We need the top half of the body for a 49 g indoor toy quadcopter; it closes onto a lower frame 4.8 mm below the axle of a spinning ring. Measured from the axle's midpoint (x right along the axle, y forward, z up), four 7.0 mm motor cans stand at (±25, ±25) with their tops at z = 8.0. Propeller hubs start at 9.3, and the frame's cups hold the cans up to z = -1.0. A 16 mm gear wheel turns on the axle at x = 15.7, driven by a motor whose 0.8 mm shaft stands at (15.7, -9) with its tip at z = 3.4; knocks mustn't lift that shaft. Bearings with 5 mm necks sit on the axle at x = -15 and 20, and a bush 7.8 mm across and 4.2 mm long at its middle may float 0.2 mm each way. A control board lies below with its top at z = -5.7. Its slide switch at the left wall (y = -6.6) and its USB Micro-B socket at the front wall (x = -0.45) must stay in reach, and its charge light at (-3.0, 15.7) in sight; the battery plug, pushed up from below at (-12.6, -14.4), mustn't lift the board. It must survive falls of 1.5 m and come off for repair. Yearly need: 60,000.

One ABS moulding does all of this, with walls of about 0.9 mm to keep it light. A cap over each motor ends inside at z = 8.1, 0.1 mm above the can, so the motor can't climb out; its top at 9.0 clears the propeller by 0.3. Six notches round each cap open the can to the air.

The barrel over the gear has an inside radius of 8.6, which leaves the wheel 0.6. A post hangs over the motor shaft, with a blind hole that ends 0.2 above the tip and catches it. Two braced ribs stand 0.15 either side of the middle bush. The end walls form the upper halves of the bearing seats.

Five loops snap over barbs on the frame's cups, a window at the rear takes a sixth catch, and two screws from below bite in bosses at the front. The loops are open to the cavity from above and to the core from below, so only the rear window needs a slide.

CAD program (build123d, mm):

```python
"""Upper shell."""

from functools import cache
from math import atan2, cos, degrees, radians, sin, tan
from build123d import *

WALL = 0.9
DRAFT, FINE_DRAFT = 0.75, 0.6
SHUT_OFF = 3  # lean of the edges along which a mould's halves shut on each other: vents, notches and the arms' ends
CORNER_R, RIB_R = WALL / 2, WALL / 4  # inside corners between walls, and the roots of ribs
PLAY = 0.1
SEAM = -4.8  # upper shell meets lower frame
POD_SEAM = -1.0  # caps meet cups
BODY_X, BODY_Y, BODY_R = 15.4, 22.8, 6.0
EAVES = -0.3
ROOF = [(1.5, 15.0, 22.0, 6.0), (3.0, 14.2, 19.3, 6.5), (4.5, 12.8, 15.8, 7.0), (5.7, 10.4, 12.0, 7.0), (6.4, 6.5, 8.0, 5.0), (6.6, 3.0, 4.0, 2.5)]
ROOF_INSET = [(0.7, 0.75, 0.7), (0.85, 0.5, 0.4), (0.85, 0.4, 0.3), (0.9, 0.2, 0.2), (0.9, 0.1, 0.1), (0.9, 0, 0)]  # the inside's drop, and its inset in x and y
SCREEN = [(8.6, -21.6), (6.5, -10.0), (5.0, -8.2), (0, -7.3)]  # half of the windscreen's outline
LINE_W, LINE_DEPTH = 0.3, 0.15
SCOOP_X, SCOOP_W, SCOOP_Y0, SCOOP_Y1, SCOOP_Z0, SCOOP_Z1 = 6.9, 9.4, 3.3, 14.4, 7.6, 8.9
SCOOP_FOOT, SCOOP_DRAFT, SCOOP_BEVEL, SCOOP_EDGE = 2.0, 2, 0.9, 0.4
SNAP_W, SNAP_Z0, SNAP_Z1 = 3.5, -3.4, -0.6
ROTOR_XY = 25
ARM_ANGLE, LATCH_ANGLE = 27, 45
PODS = [  # x, y, direction of the arm, direction of the latch; front left, front right, rear right, rear left
    (-ROTOR_XY, ROTOR_XY, -ARM_ANGLE, 180 - LATCH_ANGLE),
    (ROTOR_XY, ROTOR_XY, 180 + ARM_ANGLE, LATCH_ANGLE),
    (ROTOR_XY, -ROTOR_XY, 180 - ARM_ANGLE, -LATCH_ANGLE),
    (-ROTOR_XY, -ROTOR_XY, ARM_ANGLE, 180 + LATCH_ANGLE),
]
POD_R = 4.6
POD_TOP_R = 4.42
POD_TOP = 9.0
CAP_BORE_R, CAP_HOLE_R = 3.53, 2.2
FLUTE_W, FLUTE_LOW_W, FLUTE_Z = 1.9, 1.4, 4.4
VENT_W = 1.5
VENT_Z1 = 1.8
LOOP_R, LOOP_W, LOOP_Z0, LOOP_Z1, LOOP_CORNER = 5.55, 5.4, -1.8, 2.5, 1.0
HOOK_W = 2.1
HOOK_Z0 = 0.25
HOOK_Z1 = 2.1
HOOK_BACK = 3.45
ARM_START = 3.6
ARM_END = 15.0
ARM_W0 = 3.4
ARM_W1 = 5.0
ARM_TOP = 0.7
ARM_EDGE = 1.0
ARM_BLENDS = [(ARM_START, 1.6, 1.3), (4.6, 0.5, 0.45), (5.8, 0, 0), (9.8, 0, 0), (11.2, 0.4, 0.2), (12.6, 1.4, 0.6), (ARM_END, 0.6, 0)]  # along the arm, more width, more height
HOOP_MOTOR_L = 10.0
HOOP_MOTOR_Z = -15.3
HOOP_SHAFT_L = 8.7
DECK_TOP = -7.3
HOUSING_R, HOUSING_X0, HOUSING_X1 = 9.5, 10.8, 20.5
BOSS_R, BOSS_X = 4.5, -15.5
BEARING_WALL, RISER_W = 1.1, 7.2
MODULE = 0.5
TEETH = 30
WORM_PITCH_D = 3.0
SHAFT_TIP = HOOP_MOTOR_Z + HOOP_MOTOR_L + HOOP_SHAFT_L
POST_D, POST_Z, POST_BORE, TIP_PLAY = 2.3, 2.7, 1.3, 0.2
DRIVE_X, DRIVE_Y = 15.7, -(MODULE * TEETH + WORM_PITCH_D) / 2
DRIVE_TOP = 6.8
WORM_ROOM_R = 3.6
NECK_D = 5.0
SLEEVE_D = 3.0
SENSOR_L = 4.2
END_FLOAT = 0.15
STOP_RIB_T = 0.7
SCREW_L = 4
PILOT_D = 1.0
SCREW_BOSS_D = 2.6
SHELL_SCREWS = [(-12.8, 14.5), (12.8, 14.5)]
BOARD_T, BOARD_Z = 0.8, -6.5
BOARD_TOP = BOARD_Z + BOARD_T
BATTERY_SOCKET = (-12.6, -14.4)
PLUG_W = 6.2
CHARGE_SOCKET = (-0.45, 19.0)
CHARGE_W = 7.5
CHARGE_H = 2.45
CHARGE_LIGHT, LIGHT_HOLE = (-3.0, 15.7), 1.2
SWITCH_AT = (-12.1, -6.6)


def block(x0, x1, y0, y1, z0, z1, corner=0, draft=0):
    """A block that has its sizes at z0 and narrows by the draft toward z1."""
    with BuildPart() as part:
        with BuildSketch(Plane(((x0 + x1) / 2, (y0 + y1) / 2, z0), x_dir=(1, 0, 0), z_dir=(0, 0, z1 - z0))):
            if corner:
                RectangleRounded(abs(x1 - x0), abs(y1 - y0), corner)
            else:
                Rectangle(abs(x1 - x0), abs(y1 - y0))
        extrude(amount=abs(z1 - z0), taper=draft)
    return part.part


def turned(*points):
    """A round body about z, from the radii and heights of its outline."""
    with BuildPart() as part:
        with BuildSketch(Plane.XZ):
            Polygon((0, points[0][1]), *points, (0, points[-1][1]), align=None)
        revolve(axis=Axis.Z)
    return part.part


def rod(radius, z0, z1):
    return turned((radius, z0), (radius, z1))


def arch(radius, x0, x1, foot):
    """A barrel about the axle, on drafted sides that reach down to the foot."""
    slant = radians(DRAFT)
    side, spring, base = radius * cos(slant), radius * sin(slant), radius / cos(slant) - lean(foot, DRAFT)
    with BuildPart() as part:
        with BuildSketch(Plane.YZ.offset(x0 - 1)):
            with BuildLine():
                Polyline((-side, spring), (-base, foot), (base, foot), (side, spring))
                ThreePointArc((side, spring), (0, radius), (-side, spring))
            make_face()
        extrude(amount=x1 - x0 + 2)
        add(block(x0 + lean(foot, DRAFT), x1 - lean(foot, DRAFT), -2 * radius, 2 * radius, foot, radius + 1, draft=DRAFT), mode=Mode.INTERSECT)
    return part.part


def rounded_end(solid, end):
    """The solid with the corner radius round its top (end -1) or its bottom (end 0)."""
    return solid.fillet(CORNER_R, solid.edges().group_by(Axis.Z)[end])


def blended(bodies, radius=CORNER_R, keep=lambda edge: True):
    """The bodies as one, with the inside corners rounded where they meet."""
    whole = bodies[0] + bodies[1:]
    return whole.fillet(radius, new_edges(*bodies, combined=whole).filter_by(keep))


def lean(height, angle=SHUT_OFF):
    return height * tan(radians(angle))


def at(x, y, angle=0, z=0):
    return Location((x, y, z), (0, 0, angle))


ARMS = [at(x, y, arm) for x, y, arm, _ in PODS]
DRIVE = at(DRIVE_X, DRIVE_Y)
LATCHES = [at(x, y, latch) for x, y, _, latch in PODS] + [at(DRIVE_X, DRIVE_Y, -LATCH_ANGLE)]
BEARING_WALLS = [(BOSS_X, BOSS_X + BEARING_WALL), (HOUSING_X1 - BEARING_WALL, HOUSING_X1)]


def around(places, angles):
    return [place * Rot(0, 0, angle) for place in places for angle in angles]


@cache
def canopy(depth=0.0):
    """The canopy's outside (depth 0), its inside (depth 1), or a skin between the two."""
    inset = depth * WALL
    slant = lean(EAVES - SEAM, DRAFT)
    skirt = [(SEAM - depth, BODY_X - inset, BODY_Y - inset, BODY_R - inset), (EAVES - depth / 5, BODY_X - inset - slant, BODY_Y - inset - slant, BODY_R - inset - slant)]
    roof = [(z - depth * dz, x - depth * dx, y - depth * dy, r - depth * dx) for (z, x, y, r), (dz, dx, dy) in zip(ROOF, ROOF_INSET)]
    with BuildPart() as part:
        for contours, ruled in ((skirt + roof[:1], True), (roof, False)):
            for z, x, y, r in contours:
                with BuildSketch(Plane.XY.offset(z)):
                    RectangleRounded(2 * x, 2 * y, r)
            loft(ruled=ruled)
    return part.part


@cache
def scoop(inset=0.0):
    """One of the two raised scoops, whose top climbs toward the front."""
    slope = degrees(atan2(SCOOP_Z1 - SCOOP_Z0, SCOOP_Y1 - SCOOP_Y0))
    top = Plane((0, SCOOP_Y0, SCOOP_Z0 - inset), x_dir=(1, 0, 0), z_dir=(0, -sin(radians(slope)), cos(radians(slope))))
    with BuildPart() as part:
        add(block(inset - SCOOP_W / 2, SCOOP_W / 2 - inset, SCOOP_Y0 + inset, SCOOP_Y1 - inset, SCOOP_FOOT - inset, SCOOP_Z1 + 1, draft=SCOOP_DRAFT))
        split(bisect_by=top, keep=Keep.BOTTOM)
        chamfer(part.edges().filter_by(lambda e: e.center().Z > SCOOP_Z0 - WALL and e.bounding_box().size.Y > SCOOP_W / 2), SCOOP_BEVEL - inset / 2)
        fillet(part.edges().filter_by(lambda e: e.center().Z > SCOOP_FOOT + 1), SCOOP_EDGE)
    return part.part


@cache
def arm(end_z, inset=0.0):
    """An arm's upper or lower half along +x from the pod's axis; with an inset, its cable way."""
    way = 1 if end_z > SEAM else -1
    with BuildPart() as part:
        for x, wider, higher in [(ARM_START, 0, 0), (ARM_END + inset, 0, 0)] if inset else ARM_BLENDS:
            half = (ARM_W0 + (ARM_W1 - ARM_W0) * (x - ARM_START) / (ARM_END - ARM_START) + wider) / 2 - inset
            top = end_z - way * inset + higher * (way > 0)
            slant = lean(abs(top - SEAM), DRAFT)
            with BuildSketch(Plane.YZ.offset(x)) as section:
                Polygon((-half, SEAM), (half, SEAM), (half - slant, top), (slant - half, top), align=None)
                fillet(section.vertices().group_by(Axis.Y)[-1 if way > 0 else 0], 0.3 if inset else ARM_EDGE)
        loft(ruled=True)
    return part.part


def pod_radius(z):
    return POD_R + (POD_TOP_R - POD_R) * (z - SEAM) / (POD_TOP - SEAM)


@cache
def cap(top):
    with BuildPart() as part:
        add(turned((POD_R, SEAM), (pod_radius(top), top)))
        fillet(part.edges().sort_by(Axis.Z)[-1], 0.6)
    return part.part


@cache
def flute():
    """A tapered notch with a round end, in a cap's top toward +x; its back leans by the shut-off."""
    with BuildPart() as part:
        with BuildSketch(Plane.YZ.offset(CAP_BORE_R - 0.5)) as outline:
            Polygon((-FLUTE_LOW_W / 2, FLUTE_Z), (FLUTE_LOW_W / 2, FLUTE_Z), (FLUTE_W / 2, POD_TOP + PLAY), (-FLUTE_W / 2, POD_TOP + PLAY), align=None)
            fillet(outline.vertices().group_by(Axis.Y)[0], 0.5)
        extrude(amount=2)
        add(block(CAP_BORE_R - 0.3, 2 * POD_R, -POD_R, POD_R, POD_TOP + PLAY, FLUTE_Z - PLAY, draft=SHUT_OFF), mode=Mode.INTERSECT)
    return part.part


@cache
def loop():
    """The latch loop on a cap's side, toward +x."""
    with BuildPart() as part:
        with BuildSketch(Plane.YZ.offset(HOOK_BACK)) as outline:
            Polygon((-LOOP_W / 2, LOOP_Z0), (LOOP_W / 2, LOOP_Z0), (LOOP_W / 2 - PLAY, LOOP_Z1), (PLAY - LOOP_W / 2, LOOP_Z1), align=None)
            fillet(outline.vertices().group_by(Axis.Y)[0], LOOP_CORNER)
        extrude(amount=LOOP_R)
        add(turned((LOOP_R - 0.05, LOOP_Z0), (LOOP_R, LOOP_Z0 + LOOP_CORNER), (LOOP_R - 0.08, LOOP_Z1 - 0.3), (LOOP_R - 0.38, LOOP_Z1)), mode=Mode.INTERSECT)
    return part.part


@cache
def screen_line():
    """The engraved line round the windscreen."""
    points = SCREEN + [(-x, y) for x, y in SCREEN[-2::-1]]
    with BuildPart() as part:
        with BuildSketch():
            with BuildLine() as line:
                FilletPolyline(*points, radius=1.5)
                offset(amount=LINE_W / 2)
            make_face()
        extrude(amount=HOUSING_R)
        add(Pos(0, 0, -LINE_DEPTH) * canopy(), mode=Mode.SUBTRACT)
    return part.part


def collar_seat(x0, x1):
    """The upper half of a collar's seat in the wall from x0 to x1, open below for the frame's saddle."""
    under, half = SEAM - 1, RISER_W / 2 + PLAY + lean(1)
    with BuildPart() as part:
        add(block(x0 - 1, x1 + 1, -half, half, under, 0, draft=SHUT_OFF))
        add(Plane.YZ * rod(NECK_D / 2 + 0.03, x0 - 1, x1 + 1))
        add(block(x0 - 0.5, x1 + 0.5, -RISER_W, RISER_W, under, NECK_D, draft=SHUT_OFF), mode=Mode.INTERSECT)
    return part.part


@cache
def shell_rooms():
    """Everything but the canopy that is hollowed out of the upper shell from below."""
    under = SEAM - 1
    cup_room = turned((POD_R + 0.01 + lean(POD_SEAM - under), under), (POD_R + 0.01, POD_SEAM))
    gear_room = arch(HOUSING_R - WALL, HOUSING_X0 + WALL, HOUSING_X1 - BEARING_WALL, under)
    vent = VENT_W / 2 + lean(POD_SEAM - under)
    with BuildPart() as pod:
        add(turned((CAP_BORE_R + 0.12, POD_SEAM), (CAP_BORE_R, POD_TOP - WALL)))
        add(cup_room)
        add(arm(ARM_TOP, WALL) - rod(POD_R - PLAY, POD_SEAM, POD_TOP))
        with Locations(Rot(0, 0, 60), Rot(0, 0, -60)):
            add(block(CAP_BORE_R - 1, POD_R + 0.35, -vent, vent, under, VENT_Z1, draft=SHUT_OFF))
    with BuildPart() as part:
        add(gear_room.fillet(CORNER_R, gear_room.edges().filter_by(lambda e: e.center().Z > SEAM and e.bounding_box().size.X < 1)))
        add(arch(BOSS_R - WALL, BOSS_X + BEARING_WALL, -SCOOP_X, under))
        with Locations((-SCOOP_X, 0, 0), (SCOOP_X, 0, 0)):
            add(scoop(WALL))
        with Locations(DRIVE):
            add(rounded_end(turned((WORM_ROOM_R + 0.05, under), (WORM_ROOM_R - 0.15, DRIVE_TOP - WALL)), -1))
            add(cup_room & block(-2 * POD_R, 2 * POD_R, -2 * POD_R, 0, under, 0))
            add(block(0, POD_R + 0.6, -2, 0.3, under, POD_SEAM, draft=SHUT_OFF))
        with Locations(*ARMS):
            add(pod.part)
        with Locations(*LATCHES):
            add(block(HOOK_BACK - 0.7, POD_R + 0.15, -HOOK_W / 2 - 0.35, HOOK_W / 2 + 0.35, POD_SEAM - 1, HOOK_Z1 + 0.2, draft=SHUT_OFF))
        for x0, x1 in BEARING_WALLS:
            add(collar_seat(x0, x1))
        add(switch_opening())
        add(charge_opening())
    return part.part


def notch(x0, x1, y0, y1, z0, z1):
    """An opening across the seam, where it is widest."""
    return block(x0, x1, y0, y1, SEAM, z0, draft=SHUT_OFF) + block(x0, x1, y0, y1, SEAM, z1, draft=SHUT_OFF)


def switch_opening():
    return notch(-BODY_X - 0.3, -BODY_X + 2, SWITCH_AT[1] - 1.7, SWITCH_AT[1] + 1.7, BOARD_TOP - 0.2, BOARD_TOP + 1.8)


def charge_opening():
    x = CHARGE_SOCKET[0]
    return notch(x - CHARGE_W / 2 - 0.6, x + CHARGE_W / 2 + 0.6, BODY_Y - 2, BODY_Y + 0.3, BOARD_TOP - 0.5, BOARD_TOP + CHARGE_H + 0.5)


def snap_window():
    return block(-SNAP_W / 2, SNAP_W / 2, -BODY_Y - 1, -BODY_Y + WALL + 0.2, SNAP_Z0, SNAP_Z1)


def pilot(mouth, end):
    """A cored, drafted pilot hole for a tapping screw, with its lead-in."""
    lead_in = 0.3 if end > mouth else -0.3
    return turned((PILOT_D / 2 + 0.15, mouth), (PILOT_D / 2, mouth + lead_in), (PILOT_D / 2 - 0.05, end))


def stop_rib():
    face, bottom, top = SENSOR_L / 2 + END_FLOAT, SLEEVE_D / 2 + 0.4, ROOF[-1][0]
    with BuildPart() as part:
        add(block(face - 0.03, face + STOP_RIB_T, -2.8, 2.8, top, bottom, draft=FINE_DRAFT))
        chamfer(part.edges().group_by(Axis.Z)[0].sort_by(Axis.X)[0], 0.3)
        add(block(face + STOP_RIB_T / 2, SCOOP_X + 1.5, -STOP_RIB_T / 2, STOP_RIB_T / 2, top, bottom + 0.2, draft=FINE_DRAFT))
        add(canopy(0.5), mode=Mode.INTERSECT)
    return part.part


@cache
def make_upper_shell():
    scoops = [at(x, 0) * scoop() for x in (-SCOOP_X, SCOOP_X)]
    housing = arch(HOUSING_R, HOUSING_X0, HOUSING_X1, SEAM)
    housing = housing.fillet(0.5, housing.edges().filter_by(lambda e: e.center().Z > SEAM + 1 and e.bounding_box().size.X < 1))
    with BuildPart() as shell:
        # Skin
        add(blended([canopy(), *scoops, housing, DRIVE * cap(DRIVE_TOP)], keep=lambda e: e.center().Z > SEAM + PLAY))
        add(screen_line(), mode=Mode.SUBTRACT)
        add(arch(BOSS_R, BOSS_X, -SCOOP_X, SEAM))
        with Locations(*ARMS):
            add(arm(ARM_TOP))
            add(cap(POD_TOP))
        with Locations(*LATCHES):
            add(loop())
        # Hollow
        add(canopy(1), mode=Mode.SUBTRACT)
        add(shell_rooms(), mode=Mode.SUBTRACT)
        # Openings
        with Locations(*ARMS):
            add(turned((CAP_HOLE_R, POD_TOP - WALL), (CAP_HOLE_R + 0.05, POD_TOP)), mode=Mode.SUBTRACT)
        with Locations(*around(ARMS, range(0, 360, 60))):
            add(flute(), mode=Mode.SUBTRACT)
        with Locations(*LATCHES):
            add(block(POD_R - PLAY, LOOP_R + 1, -HOOK_W / 2 - 0.25, HOOK_W / 2 + 0.25, LOOP_Z1 + PLAY, HOOK_Z0 - 0.05, draft=DRAFT), mode=Mode.SUBTRACT)
        add(snap_window(), mode=Mode.SUBTRACT)
        # Screw bosses, tied to the wall
        for x, y in SHELL_SCREWS:
            side = 1 if x > 0 else -1
            add(at(x, y) * turned((SCREW_BOSS_D / 2 - 0.05, DECK_TOP), (SCREW_BOSS_D / 2 + 0.15, ROOF[1][0] + 1)) & canopy(0.5).fuse(block(-BODY_X + 1, BODY_X - 1, y - 3, y + 3, DECK_TOP, SEAM)))
            add(block(x, side * (BODY_X - WALL / 2), y - WALL / 2, y + WALL / 2, ROOF[0][0], SEAM + 0.2, draft=DRAFT))
            add(at(x, y) * pilot(DECK_TOP, DECK_TOP + SCREW_L), mode=Mode.SUBTRACT)
        # Greased cup that catches the tip of the worm's shaft in reverse and under knocks, and keeps the motor in its seat
        add(DRIVE * blended([rod(POST_D / 2 + CORNER_R, DRIVE_TOP - WALL, DRIVE_TOP - WALL / 2), turned((POST_D / 2, POST_Z), (POST_D / 2 + 0.05, DRIVE_TOP - 0.6))], RIB_R))
        add(DRIVE * turned((POST_BORE / 2 + 0.2, POST_Z), (POST_BORE / 2, POST_Z + 0.3), (POST_BORE / 2 - 0.02, SHAFT_TIP + TIP_PLAY)), mode=Mode.SUBTRACT)
        # Two braced ribs that limit the axle's end float at the sensor bush
        with PolarLocations(0, 2):
            add(stop_rib())
        # Hole over the charge light
        add(at(*CHARGE_LIGHT) * turned((LIGHT_HOLE / 2, ROOF[0][0]), (LIGHT_HOLE / 2 + 0.05, ROOF[3][0])), mode=Mode.SUBTRACT)
        # Rib that backs the board against the battery plug's push
        x, y = BATTERY_SOCKET[0], BATTERY_SOCKET[1] + PLUG_W / 2
        add(block(WALL / 2 - BODY_X, x, y - WALL, y, ROOF[1][0] + 1, SEAM + 0.2, draft=FINE_DRAFT) & canopy(0.5))
        add(block(WALL + 0.3 - BODY_X, x - PLAY, y - WALL + PLAY, y - PLAY, SEAM + 0.3, BOARD_TOP + PLAY))
    return shell.part


result = make_upper_shell()
```
